Eight hinged arms on a drone each need a collar that makes the open joint rigid and is worked by bare hand. Measure x outward along the arm from the collar's inner end.

The fixed side has a 1 in 12 cone, 36 mm across at x = 4.5 and 35 mm at 16.5, narrowing outward. An O-ring at x = 1 to 3.6 wants a 36.2 mm bore. The fixed block's face is at x = -1.

The arm side has an M35 x 1.5 male thread from x = 46 to 57, then a cone, 33.2 mm at x = 58, narrowing 1 in 12 until x = 68.5. After that comes 30 mm tube.

The hinge, at x = 27, sees 62 N m. To unlock, the collar travels 34 mm outward and must stay where it is left. With the arm folded, its inner end enters a notch that spans radii of 17 to 21 mm. Rain and dust. 1,600 a year.

Play is the enemy here, so the sleeve seats on both cones at once. Screwing it inward wedges it on them. The inner contact is centred 17 mm from the hinge, so 62 N m can load it with about 3.6 kN.

It is turned from 6061, 40 mm across and 75 mm long, and both tapers are bored in one chucking to keep them coaxial. Between them the bore is 35.1 mm, which slides over the M35 thread. That leaves a 2.45 mm wall, stressed to about 24 MPa at the hinge.

The internal thread is 8.5 mm long and starts at x = 49. It comes free after 8 mm, a little over five turns, and the sleeve then slides.

The outer lip is bored 30.4 mm and grooved for a 1.5 mm O-ring. It keeps dirt out and grips the tube, so the sleeve stays put. The mouth's wall, under 2 mm, drops into the notch. The outside is knurled for wet hands.

The model, in FreeCAD:

```python
"""Lock sleeve. Screwed in, it sits without play on the cones of root and socket, and bears the arm's bending. Its grip is knurled; cones, thread and O-rings are greased."""

import FreeCAD as App
import Part
from FreeCAD import Vector

LEAD_IN = 0.4
BLOCK_OUT = 186
HINGE_R = 214
STUB_D, NOSE_D, CONE_X, TAPER = 36, 35, -22.5, 12  # both seats of the lock taper 1 in 12
LOCK_D = NOSE_D
TAIL_X = 31
TAIL_D = 33.2
SLEEVE_D, SLEEVE_L, SLEEVE_GAP = 40, 75, 1
MOUTH_D, SLEEVE_BORE, NUT_AT, NUT_L, NUT_RELIEF = 36.2, 35.1, 49, 8.5, 2.5
LIP_D, LIP_L, LIP_GLAND_W, LIP_RING = 30.4, 5.5, 2.15, (29.5, 1.5)  # the O-ring that brakes the sleeve on the tube
LIP_GLAND_D, LIP_GLAND_X = LIP_RING[0] + 2 * LIP_RING[1], SLEEVE_L - (LIP_L + LIP_GLAND_W) / 2
SLEEVE_R = BLOCK_OUT + SLEEVE_GAP
RING_AT, RING_W, RING_DEPTH = 68, 2, 0.5


def turned(profile):
    """A solid of revolution from its (radius, length) corners."""
    points = [Vector(x, 0, r) for r, x in profile]
    face = Part.Face(Part.makePolygon(points + points[:1]))
    return face.revolve(Vector(0, 0, 0), Vector(1, 0, 0), 360)


def tail_d(x):
    """The diameter of the socket's cone, so far from the hinge."""
    return TAIL_D - (x - TAIL_X) / TAPER


MOUTH_SEAT = [(d, HINGE_R + CONE_X + (STUB_D - d) * TAPER - SLEEVE_R) for d in (MOUTH_D, SLEEVE_BORE)]
TAIL_SEAT = [(tail_d(SLEEVE_R + x - HINGE_R), x) for x in (NUT_AT + NUT_L + NUT_RELIEF, SLEEVE_L - LIP_L)]

r = SLEEVE_D / 2
outside = [(r - 0.3, 0), (r, 0.3), (r, RING_AT), (r - RING_DEPTH, RING_AT), (r - RING_DEPTH, RING_AT + RING_W), (r, RING_AT + RING_W), (r, SLEEVE_L - 1), (r - 1, SLEEVE_L)]
inside = [(MOUTH_D + 2 * LEAD_IN, 0), (MOUTH_D, LEAD_IN), *MOUTH_SEAT, (SLEEVE_BORE, NUT_AT), (LOCK_D, NUT_AT), (LOCK_D, NUT_AT + NUT_L), (SLEEVE_BORE, NUT_AT + NUT_L),
          (SLEEVE_BORE, NUT_AT + NUT_L + NUT_RELIEF), *TAIL_SEAT, (LIP_D, SLEEVE_L - LIP_L),
          (LIP_D, LIP_GLAND_X), (LIP_GLAND_D, LIP_GLAND_X), (LIP_GLAND_D, LIP_GLAND_X + LIP_GLAND_W), (LIP_D, LIP_GLAND_X + LIP_GLAND_W), (LIP_D, SLEEVE_L)]

result = turned(outside + [(d / 2, x) for d, x in inside[::-1]])
Part.show(result)
```
